- The end rollers of a robot's squeegee fend it off walls. Each needs an upright journal that leaves it free to turn while its screw is tight.
- Datum: the top face of an aluminium beam, on the roller's axis.
- Roller: polyurethane, 91 mm across, 20 high, bore 12.2 mm. It must stay at least 3 mm clear of the beam.
- An M8 screw stands up out of the beam. A washer 16 mm across and a nut close the stack from above, tightened to 10 N m.
- Wet with waste water and detergent, and never greased.
- 600 a year.

If the nut clamped the roller itself, it would not turn. A sleeve a little longer than the roller takes the clamping force instead.

It is 25 mm long. A foot, 4 mm high and 20 mm across, lifts the roller off the beam and spreads the load on the aluminium. The remaining 21 mm leave the 20 mm roller 1 mm of end play. The journal is 11.96 mm in a 12.2 mm bore, loose enough to run with dirt in it. The 8.4 mm bore clears the screw.

The wall is only 1.8 mm, so the torque matters. At 10 N m the screw pulls with 10 / (0.2 × 0.008) = 6.3 kN, which puts 110 MPa on the journal's 57 mm², and 160 MPa on the 39 mm² that the chamfer leaves at its top. Type 304 yields at about 200 MPa, so it carries that, but not the full torque of a strong M8 screw.

The sleeve is turned from stainless bar, as plating would wear off under the roller. A small chamfer at the top helps the roller on.

The part in build123d (millimetres):

```python
"""Roller sleeve."""

from build123d import *

PIN_D = 12


def outline(points, r=0):
    """A polygon with corners of radius r; a third number is that corner's own radius."""
    with BuildSketch() as sketch:
        Polygon(*[p[:2] for p in points], align=None)
        for p in points:
            if radius := p[2] if len(p) > 2 else r:
                fillet(sketch.vertices().sort_by_distance((*p[:2], 0))[0], radius)
    face = sketch.sketch.face()
    return face if face.normal_at().Z > 0 else -face


def turned(profile, place=Location(), mode=Mode.ADD):
    """Revolves a half section of (radius, height) about the z of a place."""
    revolve(place * Plane.XZ.location * outline(profile), Axis(place), mode=mode)


PIN_R = PIN_D / 2 - 0.02
SLEEVE_FOOT, SLEEVE_H, SLEEVE_BORE = 4, 25, 8.4

with BuildPart() as p:
    turned([(SLEEVE_BORE / 2, 0), (10, 0), (10, SLEEVE_FOOT), (PIN_R, SLEEVE_FOOT), (PIN_R, SLEEVE_H - 0.5), (PIN_R - 0.5, SLEEVE_H), (SLEEVE_BORE / 2, SLEEVE_H)])

result = p.part
```
